A servo motor's holding brake clamps this disc with 192 N between a sliding armature and a fixed plate, and it must hold at least 1.2 N m even when its friction has dropped well below new. It turns with a 21 mm square hub with 4 mm corner radii, along which it must slide freely when the armature backs off 0.15 mm, at up to 6,000 rpm. The fixed plate's bore is 27.6 mm, and notches in both plates come in to a 19.2 mm radius. Make 30,000 a year.

Torque comes from friction and radius, so I put the rubbing band as far out as the notches allow, from 31 to 38.4 mm diameter. At a friction of 0.35 its two faces give 2 x 192 x 0.35 x 0.01735 = 2.3 N m, and 1.2 N m needs only 0.18. The pressure is 192 / 403 = 0.48 MPa.

A steel carrier with bonded linings would add parts and a glue joint. The whole disc is instead one piece of resin-bonded friction compound, hot-pressed and 3 mm thick. Inside the band each face lies 0.2 mm lower, so only the bands touch and only they have to be faced parallel. Thickness is held to 0.01 mm, since it is part of the brake's gap.

The square hole is 21.15 mm, giving 0.15 mm of play so the disc can float. That also lets it turn about 0.7 degrees each way before the hub's flats take hold.

The part in FreeCAD (millimetres):

```python
"""Brake disc."""

import FreeCAD as App
import Part
from FreeCAD import Vector

DISC_D, DISC_T, DISC_BAND_BORE, DISC_RELIEF = 38.4, 3, 31, 0.2
HUB_AF = 21
HUB_R = 4
HUB_PLAY = 0.15


def half_section(points):
    """A closed (radius, z) outline, to be revolved about z."""
    outline = [Vector(x, 0, z) for x, z in points]
    return Part.Face(Part.makePolygon(outline + outline[:1]))


def oblongs(w, l, r):
    """Rectangles with round corners."""
    x, y = w / 2 - r, l / 2 - r
    up = Vector(0, 0, 1)
    return Part.Face(Part.Wire([
        Part.makeCircle(r, Vector(x, y, 0), up, 0, 90),
        Part.makeLine(Vector(x, y + r, 0), Vector(-x, y + r, 0)),
        Part.makeCircle(r, Vector(-x, y, 0), up, 90, 180),
        Part.makeLine(Vector(-x - r, y, 0), Vector(-x - r, -y, 0)),
        Part.makeCircle(r, Vector(-x, -y, 0), up, 180, 270),
        Part.makeLine(Vector(-x, -y - r, 0), Vector(x, -y - r, 0)),
        Part.makeCircle(r, Vector(x, -y, 0), up, 270, 360),
        Part.makeLine(Vector(x + r, -y, 0), Vector(x + r, y, 0)),
    ]))


stock = 0

r, band = DISC_D / 2, DISC_BAND_BORE / 2
lower = [(0, DISC_RELIEF), (band - DISC_RELIEF, DISC_RELIEF), (band + stock, -stock), (r, -stock)]
section = half_section([*lower, *[(x, DISC_T - z) for x, z in lower[::-1]]])
disc = section.revolve(Vector(0, 0, 0), Vector(0, 0, 1), 360)
hub = oblongs(HUB_AF + HUB_PLAY, HUB_AF + HUB_PLAY, HUB_R).extrude(Vector(0, 0, DISC_T))

result = disc.cut(hub)
Part.show(result)
```
